Background: a folding drone stands on two front legs, each under a motor cup at the end of an arm. Datum: motor axis, x outward along the arm, z up from the arm's underside, mm.

The leg must:
- close the cup from below. The cup is 20.2 outside and 18.2 inside, and its rim is at z = -0.5;
- fit two bosses in the cup, 3.4 in diameter with 1.3 pilot holes, at (-3.1, ±5.4), ending at z = 0.9;
- leave the way free for motor wires, which come from the arm within y = ±3.8;
- reach down to z = -39.6, where a rubber foot with a 0.7 sole is pushed in;
- house an upright antenna strip of 30 x 5 x 0.6, whose lead goes up into the cup, and not screen it;
- bear 12 N on the foot, upward or sideways;
- stay outside x = -1 from z = -14 down, because the folded arm brings it close behind the hull.

We need 100,000 a year, as light as possible.

A sideways 12 N at the sole bends the leg most just under the cup: 12 x 38.7 = 464 N mm. I make the shin a hollow five-sided tube with 0.9 mm walls, about 9.5 x 11.9 mm at the top and 7.2 x 9.4 at the foot, since the moment fades downward. The stress at the top is then roughly 8 MPa, easy for glass-filled nylon. Metal or carbon would screen the antenna.

The tube is open at both ends. The antenna slides in along its flat inner face, its lead leaves upward, and the foot plugs the lower mouth.

The whole shin stands on the outer half of the cup, from x = -0.4, so it clears the hull when folded.

A round flange closes the cup. Above it a spigot reaches 4 mm into the cup and takes the sideways push of a knock. With nearly 0.1 mm of play a side it doesn't take the tilt: that presses the flange on the cup's rim and pulls on the two screws. Toward the arm the rim is only about 6 mm from them, so a knock that way pulls with 464 / 6 = 77 N, or 39 N a screw. A 1.7 x 6 screw reaches 5 mm into its boss, 3.6 mm of that with full thread, and the shear there is about 2 MPa, which is easy too. The same 464 N mm bends the flange between the shin and the screws. Its 20 x 1.1 mm alone would see about 110 MPa, but the spigot's walls stand on it like two ribs, 0.9 thick and 4 high, and bring that down to roughly 40. This is the highest stress in the leg; damp glass-filled nylon bears about 100. The spigot is cut away for 7.6 mm toward the arm, where the wires come in.

CAD program (CadQuery, mm):

```python
"""Leg."""

import math
import cadquery as cq

WALL = 1.1
DRAFT = math.tan(math.radians(0.8))
FRONT_Z = 40.3
CLEAR = 1.9
WELL = 3.6
ARM_WALL = 0.9
CUP_D = 20.2
CUP_BOTTOM = -1.6
CUP_SCREW_R, CUP_SCREW_ANGLES = 6.2, (120, 240)
LEG_TOP = ((-0.4, -6.2, 1), (7.7, -4.4, 1.6), (9.4, 0, 4), (7.7, 4.4, 1.6), (-0.4, 6.2, 1))
LEG_TIP = ((0.5, -5, 1), (6.7, -3.4, 1.6), (7.9, 0, 4), (6.7, 3.4, 1.6), (0.5, 5, 1))
SOLE = 0.7


def polar(r, angle):
    return r * math.cos(math.radians(angle)), r * math.sin(math.radians(angle))


def outline(corners, inset=0.0, z=0.0):
    """A closed wire through corners (x, y, radius), counter-clockwise, moved inward by inset."""
    points, bends, edges = [cq.Vector(x, y, z) for x, y, _ in corners], [], []
    for k, (_, _, r) in enumerate(corners):
        a = (points[k] - points[k - 1]).normalized()
        b = (points[(k + 1) % len(points)] - points[k]).normalized()
        turn = a.getAngle(b)
        inward = cq.Vector(0, 0, 1).cross(a + b).normalized()
        tip = points[k] + inward * (inset / math.cos(turn / 2))
        r = max(r - inset, 0.15)
        reach = r * math.tan(turn / 2)
        bends.append((tip - a * reach, tip + inward * (r / math.cos(turn / 2) - r), tip + b * reach))
    for k, bend in enumerate(bends):
        edges.append(cq.Edge.makeThreePointArc(*bend))
        edges.append(cq.Edge.makeLine(bend[2], bends[(k + 1) % len(bends)][0]))
    return cq.Wire.assembleEdges(edges)


def post(x, y, root, tip, d):
    """A round boss or core of diameter d at its tip, with draft toward its root."""
    height = abs(tip - root)
    return cq.Solid.makeCone(
        d / 2 + DRAFT * height, d / 2, height, cq.Vector(x, y, root), cq.Vector(0, 0, math.copysign(1, tip - root))
    )


CUP_RIM = CUP_BOTTOM + WALL
CUP_SCREWS = [polar(CUP_SCREW_R, a) for a in CUP_SCREW_ANGLES]


def shin(under, z0, z1):
    """The leg's tapering section between two levels, about the motor's axis."""
    def section(z):
        share = (z - CUP_BOTTOM) / (SOLE - FRONT_Z - CUP_BOTTOM)
        return outline([tuple(a + (b - a) * share for a, b in zip(top, tip)) for top, tip in zip(LEG_TOP, LEG_TIP)], under, z)
    return cq.Solid.makeLoft([section(z0), section(z1)], True)


cap = (
    cq.Workplane("XZ")
    .polyline([
        (0, CUP_BOTTOM),
        (CUP_D / 2 - 0.3, CUP_BOTTOM),
        (CUP_D / 2 + 0.05, CUP_BOTTOM + 0.4),
        (CUP_D / 2 + 0.07, CUP_RIM),
        (0, CUP_RIM),
    ])
    .close()
    .revolve(360, (0, 0, 0), (0, 1, 0))
)

# a leg's spigot reaches deep into the cup and bears the sideways push of a knock on the foot; it is open toward the wires
top, d = CUP_RIM + 4, CUP_D - 2 * ARM_WALL - 0.3
depth = top + 1 - CUP_RIM
opening = (
    cq.Workplane("XY", origin=(-CUP_D / 2, 0, CUP_RIM))
    .rect(CUP_D, 7.6)
    .workplane(offset=depth)
    .rect(CUP_D + 2 * DRAFT * depth, 7.6 + 2 * DRAFT * depth)
    .loft(ruled=True)
)
spigot = (
    cq.Workplane(obj=post(0, 0, CUP_RIM, top, d))
    .cut(cq.Workplane(obj=post(0, 0, top + 1, CUP_RIM, d - 2 * ARM_WALL)))
    .cut(opening)
)
cap = cap.union(spigot)
for x, y in CUP_SCREWS:
    cap = cap.union(cq.Workplane(obj=post(x, y, CUP_RIM, CUP_BOTTOM + 2.5, WELL + 1.7)))

cap = cap.union(cq.Workplane(obj=shin(0, CUP_BOTTOM, SOLE - FRONT_Z)))
cap = cap.cut(cq.Workplane(obj=shin(ARM_WALL, 1, -FRONT_Z)))

for x, y in CUP_SCREWS:
    cap = cap.cut(cq.Workplane(obj=post(x, y, -3, CUP_BOTTOM + 1.5, WELL - 0.1)))
cap = cap.cut(cq.Workplane("XY", origin=(0, 0, -2)).pushPoints(CUP_SCREWS).circle(CLEAR / 2).extrude(5))

result = cap
```
